Joins a rotary valve to the shelf above it and houses what turns between them. Datum: the valve's top face, on its axis.
- Shelf: underside at 12.5 mm, bore 18 mm, M2.5 threads at radius 11, 30° and 210°.
- Valve: 29 mm across, recess 16 x 1.2, holes for M3 screws at radius 11.5, 150° and 330°, and for a 2.5 mm pin at 270°. The screws reach 6 mm above the datum.
- Wave spring: 14 x 10 mm, needs its upper seat at 3.65 mm; pushes up with 80 N.
- Turning parts: 9.8 mm across up to 4.5 mm; a ring magnet 14 mm across from 5 to 8 mm.
- Angle sensor: board with M2 screws 9 mm apart, centred at 6.5 mm on the rear; it must see the magnet.
- Torque 0.39 N m.
- Quantity: 50 a year.

Valve, spring, magnet and shaft all share one axis, so the spacer centres on both neighbours: a spigot of 17.95 mm into the shelf and a register of 15.95 mm into the valve.

Inside, a thin floor separates two rooms. Below it the spring seats at 3.65 mm. Above, a 15.5 mm bore gives the magnet 0.75 mm all round. The floor is only 0.85 mm thick, yet 80 N, acting 1.1 mm from its edge, bends it to no more than about 16 MPa. Its 10.2 mm hole lets the turning neck through.

The back is cut flat for the sensor board, with a 4 mm window in front of the sensor. Aluminium doesn't disturb the magnet's field and takes the small threads.

A pressed pin at radius 11.5 carries the torque as 34 N. The shelf's screws are sunk 4.5 mm, so the valve covers their heads. Two milling set-ups do nearly everything.

CAD program (CadQuery, mm):

```python
"""Valve spacer."""

import math
import cadquery as cq

Z = (0, 0, 1)
NY = (0, -1, 0)
NZ = (0, 0, -1)
PITCH = {2: 0.4, 2.5: 0.45, 3: 0.5, 4: 0.7, 8: 1.25}  # ISO metric coarse
LEAD_IN = 0.3  # chamfer on the ends of the spigot and the register
DRILL_POINT = 140
DOWEL_PRESS = 0.02
ARM_TOP = 129.5
SHELF_T = 10
SHELF_Z = ARM_TOP - SHELF_T
SPIGOT_D, SPIGOT_H, SEAT_PLAY = 18, 2, 0.05
SPACER_H, SPACER_BACK, SPACER_R, SPACER_ROOM_D, SPACER_FLOOR = 12.5, 9.5, 1, 15.5, 4.5
VALVE_D, VALVE_H = 29, 24
VALVE_TOP = SHELF_Z - SPACER_H
VALVE_Z = VALVE_TOP - VALVE_H
PORT_Z = 16  # above the valve's underside
VALVE_BOLT_R, VALVE_BOLT_AT, VALVE_PIN_AT, VALVE_PIN_D, VALVE_PIN_L = 11.5, (150, 330), 270, 2.5, 6
VALVE_PIN_PROUD = 1.5  # the blade is 2.2 deep in the plug's cap before the pin meets the valve
SPACER_BOLT_R, SPACER_BOLT_AT, SPACER_BOLT_SUNK = 11, (30, 210), 4.5
PLUG_TRAVEL = 0.5  # so far the plug can follow its wear; then its cap lands in the body, and the drain shows that the head is spent
MOUTH_W = 1
PLUG_LAND = 0.9  # the least seal above and below the upright slot in which the valve plug's outlet ends; beyond lie the drains, and the next port is three times as far
LAND_HIGH = PORT_Z + PLUG_TRAVEL + MOUTH_W / 2 + PLUG_LAND
PLUG_LEAD_IN = 0.4
PLUG_ROOM_Z = LAND_HIGH + PLUG_LEAD_IN
SQUARE_L = 4.2
PLUG_CAP_ROOF = 1
PLUG_NECK_D = 9.8
PLUG_PLAY = 0.4
PLUG_CAP_Z, PLUG_CAP_SHOULDER = PLUG_ROOM_Z + PLUG_TRAVEL, SQUARE_L + PLUG_CAP_ROOF
SPRING_D = 14
SPRING_H = 3.15
SPRING_PLAY = 0.2
THRUST_T = 0.5
REGISTER_D = 16
REGISTER_H = 1
THRUST_Z = VALVE_Z + PLUG_CAP_Z + PLUG_CAP_SHOULDER
SPRING_TOP = THRUST_Z + THRUST_T + SPRING_H
HALL_Z, HALL_WINDOW_D = 113.5, 4
SENSOR_HOLE_U = 4.5


def bore(kind, at, along, d, depth, pilot=0, lead=0, stock=0.2):  # stock: what the reamer takes
    """A hole from a point along a direction. kind: drill, flat (flat-bottomed), ream or tap. A blind reamed or tapped one is drilled deeper, to pilot."""
    core = {"tap": d - PITCH.get(d, 0), "ream": round(d - stock, 1)}.get(kind, d)
    wall = [(d + 2 * lead, 0), (d, lead)] if lead else [(d, 0)]
    end = [(core, depth), (core, pilot), (0, pilot + point_of(core))] if pilot else [(0, depth)]
    hole = turn([(0, 0), *wall, (d, depth), *end])
    return cq.Workplane(obj=hole.val().moved(cq.Location(cq.Plane(origin=at, normal=along))))


def polar(r, degrees, z=0):
    return r * math.cos(math.radians(degrees)), r * math.sin(math.radians(degrees)), z


def point_of(d):
    return d / 2 / math.tan(math.radians(DRILL_POINT / 2))


def turn(profile):
    """Revolves an outline of (diameter, z) about z."""
    return cq.Workplane("XZ").polyline([(d / 2, z) for d, z in profile]).close().revolve(360, (0, 0), (0, 1))


SPACER_BORES = [
    bore("flat", (0, 0, SPACER_H + SPIGOT_H), NZ, SPACER_ROOM_D, SPACER_H + SPIGOT_H - SPACER_FLOOR),
    bore("drill", (0, 0, -REGISTER_H), Z, PLUG_NECK_D + PLUG_PLAY, SPACER_FLOOR + REGISTER_H),
    bore("flat", (0, 0, -REGISTER_H), Z, SPRING_D + SPRING_PLAY, SPRING_TOP - VALVE_TOP + REGISTER_H, lead=0.2),
    *[bore("tap", polar(VALVE_BOLT_R, a), Z, 3, 7, 8.2) for a in VALVE_BOLT_AT],
    *[bore("drill", polar(SPACER_BOLT_R, a), Z, 2.9, SPACER_H) for a in SPACER_BOLT_AT],
    *[bore("flat", polar(SPACER_BOLT_R, a), Z, 5, SPACER_BOLT_SUNK) for a in SPACER_BOLT_AT],
    bore("ream", polar(VALVE_BOLT_R, VALVE_PIN_AT), Z, VALVE_PIN_D - DOWEL_PRESS, VALVE_PIN_L - VALVE_PIN_PROUD, VALVE_PIN_L - VALVE_PIN_PROUD + 0.8, 0.2),
    bore("drill", (0, SPACER_BACK, HALL_Z - VALVE_TOP), NY, HALL_WINDOW_D, 3),
    *[bore("tap", (s * SENSOR_HOLE_U, SPACER_BACK, HALL_Z - VALVE_TOP), NY, 2, 4.2) for s in (-1, 1)],
]

r, top, low = VALVE_D / 2, SPIGOT_D - SEAT_PLAY, REGISTER_D - SEAT_PLAY
spigot = turn([(0, 0), (top, 0), (top, SPIGOT_H - LEAD_IN), (top - 2 * LEAD_IN, SPIGOT_H), (0, SPIGOT_H)])
register = turn([(0, 0), (low, 0), (low, LEAD_IN - REGISTER_H), (low - 2 * LEAD_IN, -REGISTER_H), (0, -REGISTER_H)])
spacer = (
    cq.Workplane("XY")
    .moveTo(r, 0)
    .lineTo(r, SPACER_BACK)
    .lineTo(-r, SPACER_BACK)
    .lineTo(-r, 0)
    .threePointArc((0, -r), (r, 0))
    .close()
    .extrude(SPACER_H)
    .edges("|Z and >Y")
    .fillet(SPACER_R)
    .union(spigot.translate((0, 0, SPACER_H)))
    .union(register)
)
for hole in SPACER_BORES:
    spacer = spacer.cut(hole)

result = spacer
```
